Needed: 600 a year, four to each pair of motion capture gloves. The part closes one side of an arched finger link, shelters a ribbon lead and keeps two sensor boards in their seats.

Datum: one pivot of the link; x to the other pivot at (66, 0), y toward the back of the arch, z along the pivots; mm.

- The link's outline: bosses of 7 radius at both pivots, joined by a bar 8.5 deep on an arch that rises 5.3.
- Its top is at z 4.2, raised to 8.0 within 12 of each pivot, with 45° ramps.
- The sensor boards' backs are flush at z 8.0. Each carries a socket 0.9 high and a foam dot 1.6 thick, to be squeezed by 0.4.
- The lead, 2.1 × 0.3, runs from one board to the other.
- The link has pilots for 1.6 × 5 screws at (9.0, 6.8) and (46.2, 5.6).
- Neighbouring chains leave room up to z 12.
- Loads: handling and knocks. Sweat and skin grease.

The cover repeats the link's outline, so the two read as one bar. I sinter it in PA12: the walls are thin, the shape steps and curves, and there is no mould to pay for.

Height follows the contents. Over the boards the inside roof is at z 9.2, which squeezes each dot to 1.2 mm and clears the 0.9 mm socket by 0.3 mm. One millimetre of roof brings the ends to z 10.2. Between them only the flat ribbon has to pass, so the bar drops to z 7.2 down 45° ramps, with 1.8 mm of height inside and 1.2 mm walls.

Two screws go through 4.8 mm bosses in the hollow, with their heads sunk 1.4 mm. The one at the raised end bites 4.2 mm into the link and the other 3.4 mm. The ribbon passes beside the second boss, on the back side of the arch.

The part in build123d (millimetres):

```python
"""Second cover."""

import functools
import math
from build123d import *

BOSS_R = 7
SEAM_Z = 4.2
BAR_Z = 7.2
PAD_Z = 10.2
PLAY = 0.3
ENCODER_Z = 7.2
ENCODER_T = 0.8
DOT_T = 1.6
DOT_SQUEEZE = 0.4
BLOCK_Z = ENCODER_Z + ENCODER_T
ROOF_Z = BLOCK_Z + DOT_T - DOT_SQUEEZE
FIRST_LENGTHS = {"short": 76, "": 88, "long": 96}
SECOND_LENGTHS = {"": 66, "short": 52}
FIRST_RISE, SECOND_RISE = 0.095, 0.08  # of the length
BAR_DEPTH = 8.5
FLARE = 16.5
WALL = 1.2
EDGE_BREAK = 0.3
PAD_LENGTH, BLOCK_INSET = 13, 3.2  # the raised ends of a cover, and how far the link's own ramp lies behind theirs
NEAR_SCREW, FIRST_FAR_SCREW, SECOND_FAR_SCREW = (10.3, 4.2), (23.5, 1.1), (20.5, 1.1)  # along the arch from a pivot, and out from it
SHOULDER_R = 7.5
SHOULDER_X = 3
SCREW_BOSS_D = 4.8
SCREW_CLEAR_D = 1.8
SCREW_BORE_D = 3.3
SCREW_SINK = 1.4
APEX_RANGE = (20, 150)


def polar(radius, angle):
    return Vector(radius, 0).rotate(Axis.Z, angle)


def tongue(radius, length, angle):
    with BuildSketch() as sketch:
        with BuildLine():
            side, run = polar(radius, angle + 90), polar(length, angle)
            ThreePointArc(side, polar(-radius, angle), -side)
            Polyline(-side, run - side, run + side, side)
        make_face()
    return sketch.sketch


def turned(profile):
    """A solid of revolution about z through (radius, z) points."""
    with BuildPart() as part:
        with BuildSketch(Plane.XZ):
            with BuildLine():
                Polyline(profile, close=True)
            make_face()
        revolve(axis=Axis.Z)
    return part.part


def screw_hole(seat, through, clear=SCREW_CLEAR_D, bore=SCREW_BORE_D):
    """Counterbore and clearance for a 1.6 screw whose head bears at z = seat, down to z = through."""
    return turned([(0, seat + 10), (bore / 2, seat + 10), (bore / 2, seat), (clear / 2, seat), (clear / 2, through), (0, through)])


class Arch:
    """The arc through a link's two pivots, and the outlines that follow it."""

    def __init__(self, size, first):
        length = (FIRST_LENGTHS if first else SECOND_LENGTHS)[size]
        self.length, self.first = length, first
        rise = length * (FIRST_RISE if first else SECOND_RISE)
        self.radius = (length**2 / 4 + rise**2) / (2 * rise)
        self.centre = Vector(length / 2, rise - self.radius)
        self.half = math.degrees(math.asin(length / 2 / self.radius))
        self.run = 2 * self.radius * math.radians(self.half)
        self.far_end = Plane.YZ.offset(length / 2)
        far_along, far_out = FIRST_FAR_SCREW if first else SECOND_FAR_SCREW
        self.screws = [(self.at(*NEAR_SCREW), PAD_Z - SCREW_SINK), (self.at(self.run - far_along, far_out), BAR_Z - SCREW_SINK)]

    def heading(self, along):
        return self.half - math.degrees(along / self.radius)

    def at(self, along, out):
        return self.centre + polar(self.radius + out, 90 + self.heading(along))

    def middle(self, along, out):
        """From the middle of the bar."""
        return self.at(along, BOSS_R - BAR_DEPTH / 2 + out)

    def flare(self, inset=0):
        """Where the straight flare meets the bar, and the direction in which it touches the boss."""
        end = self.at(FLARE, BOSS_R - BAR_DEPTH + inset)
        return end, math.degrees(math.atan2(end.Y, end.X) - math.acos((BOSS_R - inset) / end.length))

    def outline(self, inset=0):
        boss, (end, normal) = BOSS_R - inset, self.flare(inset)
        across = lambda p: Vector(self.length - p.X, p.Y)
        back, touch, nose = self.at(0, boss), polar(boss, normal), Vector(-boss, 0)
        with BuildSketch() as sketch:
            with BuildLine():
                ThreePointArc(back, self.at(self.run / 2, boss), across(back))
                ThreePointArc(end, self.at(self.run / 2, BOSS_R - BAR_DEPTH + inset), across(end))
                for place in (Vector, across):
                    ThreePointArc(place(back), place(nose), place(touch))
                    Line(place(touch), place(end))
            make_face()
            if self.first:
                add(mirror(apex_clearance(inset), about=self.far_end, mode=Mode.PRIVATE), mode=Mode.SUBTRACT)
        return sketch.sketch


def apex_clearance(inset):
    """What a first link's shoulders leave free for the second link's cheeks, down to the closed fold."""
    folded = -APEX_RANGE[0] - Arch("", False).flare()[1]
    with BuildSketch() as sketch:
        add(tongue(SHOULDER_R + inset, 20, folded - 90))
        with Locations((SHOULDER_X + inset, 0)):
            Rectangle(20, 30, align=(Align.MAX, Align.CENTER))
    return sketch.sketch


def pads(arch, top, inset, both=True):
    """The raised zone at the near end of a link or cover, or at both ends, with a ramp square to the bar."""
    with BuildPart() as part:
        with BuildSketch(Plane(arch.at(PAD_LENGTH, 0), x_dir=polar(1, arch.heading(PAD_LENGTH)), z_dir=polar(1, arch.heading(PAD_LENGTH) - 90))):
            Polygon((-25, 0), (PAD_Z - SEAM_Z - inset, 0), (PAD_Z - SEAM_Z - inset, SEAM_Z), (PAD_Z - top - inset, top), (-25, top), align=None)
        extrude(amount=16, both=True)
        if both:
            mirror(about=arch.far_end)
    return part.part


def stepped(arch, outline, bottom, bar, top, inset, both=True):
    with BuildPart() as part:
        extrude(Plane.XY.offset(SEAM_Z) * outline, amount=top - SEAM_Z)
        add(pads(arch, top, inset, both), mode=Mode.INTERSECT)
        extrude(Plane.XY.offset(bottom) * outline, amount=bar - bottom)
    return part.part


@functools.cache
def link_cover(size, first):
    """A ribbon runs in its hollow; its raised ends clamp the encoder boards."""
    arch = Arch(size, first)
    with BuildSketch() as room:
        add(arch.outline(WALL))
        with Locations(*[at for at, _ in arch.screws]):
            Circle(SCREW_BOSS_D / 2, mode=Mode.SUBTRACT)
    with BuildPart() as part:
        add(stepped(arch, arch.outline(), SEAM_Z, BAR_Z, PAD_Z, 0))
        for top in (PAD_Z, BAR_Z):
            flats = part.faces().filter_by_position(Axis.Z, top - 0.01, top + 0.01)
            ramps = part.faces().filter_by(lambda f: f.geom_type == GeomType.PLANE and 0.5 < f.normal_at().Z < 0.9)
            chamfer([e for e in flats.edges() if e not in ramps.edges()], EDGE_BREAK)
        add(stepped(arch, room.sketch, SEAM_Z, BAR_Z - WALL, ROOF_Z, WALL * math.sqrt(2)), mode=Mode.SUBTRACT)
        add(pads(arch, BLOCK_Z, BLOCK_INSET - PLAY, not first), mode=Mode.SUBTRACT)
        for at, seat in arch.screws:
            with Locations(at):
                add(screw_hole(seat, SEAM_Z), mode=Mode.SUBTRACT)
    return part.part


result = link_cover('', False)
```
